- Holds the upper half of a small motor upright on a quadcopter's circuit board, and keeps a separate foot on the motor's lower half from dropping off.
- Datum: motor axis at the board's top face, z up, +x toward the craft's centre.
- Motor: 6 mm can, 12 mm long, top at z = 5.1, with a bearing nose 2.2 mm across and 0.5 high. It is pushed in from below.
- Propeller hub above: its lower face can come down to z = 6.5.
- Board: 1 mm thick, 7.2 mm hole. Notches at +x and -x reach radius 4.6, and are 4.5 and 3.9 mm wide.
- Foot: body radius up to 3.7. Lugs at +x and -x reach radius 4.3 and are 2.05 and 1.45 mm wide. Their undersides are at z = -4.35 and rise outward at 12°.
- Loads: a 30 N thumb during fitting.
- The foot must come off again by hand.
- 800,000 a year, used indoors.

The cap must grip the board, the can and the foot, and let go of the foot on demand. That calls for a springy plastic, so it is PA6. At 800,000 a year I want many cavities, so the shape comes from a two-plate mould without slides.

A spigot of two arcs, 7.3 mm across, is pressed into the hole. A 9 mm flange sits on the board and takes the thumb's 30 N at about 2 MPa. Inside, two ribs 5.8 mm apart grip the can. The roof stays 0.4 mm clear of it, so that the flange seats first.

Two straps run down through the notches. Each has an eye whose sill snaps under a lug with 0.15 mm of play, which absorbs tolerances. Springing 0.4 mm over the lug strains a strap by about 1.9%. The eyes are 2.3 and 1.7 mm wide, so the wide lug enters only its own. They open upward through the flange, so that mould steel can reach the sills.

The part in FreeCAD (millimetres):

```python
"""Motor cap. Stands on the board (z = 0) with its spigot in the hole; two straps reach through it and snap over the foot's lugs."""

import math

import FreeCAD as App
import Part
from FreeCAD import Vector

DRAFT, SHUT_OFF = 1, 3  # on walls; wherever a mould's steel closes on steel
MOTOR_HOLE = 7.2  # takes the cap's spigot
SOCKET_D, MOUTH_D = 6.05, 6.1  # clear of the 6 mm can
RIB_D, RIB_W, RIB_LEAD = 5.8, 0.6, 1.2  # two ribs grip the can
LEAD_IN = 0.2
CAP_H, CAP_ROOF = 6.1, 0.6  # the roof stands 0.4 clear of the can, so that the flange seats on the board
CAP_D, CAP_TOP_D, CAP_SHOULDER = 7.2, 6.2, 4.8
FLANGE_D, FLANGE_T = 9, 0.8
SPIGOT_D, SPIGOT_L, SPIGOT_ARC = MOTOR_HOLE + 0.1, 0.9, 90  # two arcs, pressed into the board and backed by the can
CAP_HOLE = 2.6  # clears the motor's bearing nose
VENT_W, VENT_R, VENT_SILL, VENT_TURN = 2.2, 2.7, 3.6, 15  # four windows in the shoulder
EYES = {0: 2.3, 180: 1.7}
EYE_SILL, EYE_TOP = -4.5, 1.3  # the eye in each strap runs up into the wall
STRAP_R, STRAP_OUTER_R, STRAP_LEG, STRAP_L = 3.9, 4.45, 0.65, 5.3
CATCH_SLOPE = 12

ORIGIN, X, Z = Vector(0, 0, 0), Vector(1, 0, 0), Vector(0, 0, 1)


def lean(height, draft=DRAFT):
    """How far a drafted wall of this height leans."""
    return height * math.tan(math.radians(draft))


def strap_width(eye):
    """At its root."""
    return eye + 2 * STRAP_LEG + 2 * lean(-EYE_SILL, SHUT_OFF)


def profile(points):
    """A face in the XZ plane. points: (x, z), or (x, z, radius) for a rounded corner."""
    corners = [Vector(p[0], 0, p[1]) for p in points]
    stops = []
    for i, corner in enumerate(corners):
        if len(points[i]) == 2:
            stops.append([corner])
            continue
        radius = points[i][2]
        back = (corners[i - 1] - corner).normalize()
        on = (corners[(i + 1) % len(corners)] - corner).normalize()
        half = back.getAngle(on) / 2
        reach = radius / math.tan(half)
        middle = corner + (back + on).normalize() * (radius / math.sin(half) - radius)
        stops.append([corner + back * reach, middle, corner + on * reach])
    edges = []
    last = stops[-1][-1]
    for stop in stops:
        edges.append(Part.LineSegment(last, stop[0]).toShape())
        if len(stop) == 3:
            edges.append(Part.Arc(*stop).toShape())
        last = stop[-1]
    return Part.Face(Part.Wire(edges))


def revolved(points, start=0, arc=360):
    """A profile revolved about Z, from the start angle on."""
    return profile(points).rotated(ORIGIN, Z, start).revolve(ORIGIN, Z, arc)


def grip_ribs(root, mouth, turn):
    """Two ribs from a socket's end to its mouth, where they taper out. The can bends the wall into an oval, which strains it by about 1%."""
    outward, back = math.copysign(1, mouth - root), MOUTH_D / 2 + 0.05
    section = profile([(RIB_D / 2, root), (RIB_D / 2, mouth - outward * RIB_LEAD), (back, mouth - outward * LEAD_IN), (back, root)])
    rib = section.translated(Vector(0, -RIB_W / 2, 0)).extrude(Vector(0, RIB_W, 0))
    return [rib.rotated(ORIGIN, Z, turn + side) for side in (0, 180)]


def cap_bore():
    """The room for the motor inside the cap."""
    ceiling = CAP_H - CAP_ROOF
    bore = revolved([(0, -SPIGOT_L), (MOUTH_D / 2 + LEAD_IN / 2, -SPIGOT_L), (MOUTH_D / 2, LEAD_IN - SPIGOT_L), (SOCKET_D / 2, ceiling, 0.7),
                     (CAP_HOLE / 2, ceiling), (CAP_HOLE / 2, CAP_H), (0, CAP_H)])
    return bore.cut(grip_ribs(ceiling, -SPIGOT_L, 90 + VENT_TURN))


def cap_vents():
    """Four notches in the shoulder, through which the can shows."""
    height = CAP_H - VENT_SILL + 0.5
    wires = []
    for z, grow in ((VENT_SILL, 0), (VENT_SILL + height, lean(height, SHUT_OFF))):
        x1, x2, y, r = VENT_R - grow, VENT_R + 2 + grow, VENT_W / 2 + grow, 0.3 + grow
        outline = profile([(x1, -y, r), (x2, -y, r), (x2, y, r), (x1, y, r)])
        wires.append(outline.rotated(ORIGIN, X, -90).translated(Vector(0, 0, z)).Wires[0])
    vent = Part.makeLoft(wires, True, True)
    vent = vent.makeFillet(0.2, [e for e in vent.Edges if e.CenterOfMass.z < VENT_SILL + 0.01])
    return [vent.rotated(ORIGIN, Z, 45 + VENT_TURN + 90 * i) for i in range(4)]


def catch_prism(outline, turn):
    """A prism through a strap, which rises outward at the catch's slope. outline: its section at the sill's inner edge."""
    way = Vector(1, 0, lean(1, CATCH_SLOPE))
    section = outline.rotated(ORIGIN, Z, 90).translated(Vector(STRAP_R, 0, 0) - way * (STRAP_R / 2))
    return section.extrude(way * (FLANGE_D / 2)).rotated(ORIGIN, Z, turn)


def cap_eyes():
    """The eyes of both straps, open upward through the flange."""
    eyes = []
    for turn, eye in EYES.items():
        root = strap_width(eye) / 2 - STRAP_LEG
        outline = profile([(-eye / 2, EYE_SILL, 0.15), (eye / 2, EYE_SILL, 0.15), (root, 0),
                           (root, EYE_TOP, 0.3), (-root, EYE_TOP, 0.3), (-root, 0)])
        eyes.append(catch_prism(outline, turn))
    return eyes


# the seam lies between the straps
ring = revolved([(MOUTH_D / 2, 0), (STRAP_R - lean(-EYE_SILL), 0, 0.3), (STRAP_R + lean(0.3), EYE_SILL - 0.3), (STRAP_R + LEAD_IN, -STRAP_L),
                 (STRAP_OUTER_R - lean(STRAP_L), -STRAP_L), (STRAP_OUTER_R, 0), (MOUTH_D / 2, FLANGE_T)], start=90)
straps = []
for turn, eye in EYES.items():
    root = strap_width(eye) / 2
    tip = root - lean(STRAP_L, SHUT_OFF)
    section = profile([(-root, 0), (root, 0), (tip, -STRAP_L), (-tip, -STRAP_L)]).rotated(ORIGIN, Z, 90)
    straps.append(section.extrude(Vector(FLANGE_D, 0, 0)).rotated(ORIGIN, Z, turn).common(ring))

# the seam lies where an eye and a vent cut it away
cap = revolved([(0, 0), (FLANGE_D / 2, 0), (FLANGE_D / 2 - lean(FLANGE_T), FLANGE_T, 0.3), (CAP_D / 2, FLANGE_T, 0.3),
                (CAP_D / 2 - lean(CAP_SHOULDER - FLANGE_T) / 2, CAP_SHOULDER, 0.3), (CAP_TOP_D / 2, CAP_H, 0.3), (0, CAP_H)], start=-VENT_TURN)
spigot = [revolved([(RIB_D / 2, 0), (RIB_D / 2, -SPIGOT_L), (SPIGOT_D / 2 - LEAD_IN, -SPIGOT_L), (SPIGOT_D / 2, 0.3 - SPIGOT_L), (SPIGOT_D / 2, 0)],
                   start=side - SPIGOT_ARC / 2, arc=SPIGOT_ARC) for side in (90, 270)]
cap = cap.fuse(spigot + straps).removeSplitter()
cap = cap.cut([cap_bore(), *cap_vents(), *cap_eyes()]).removeSplitter()

result = cap
Part.show(result)
```
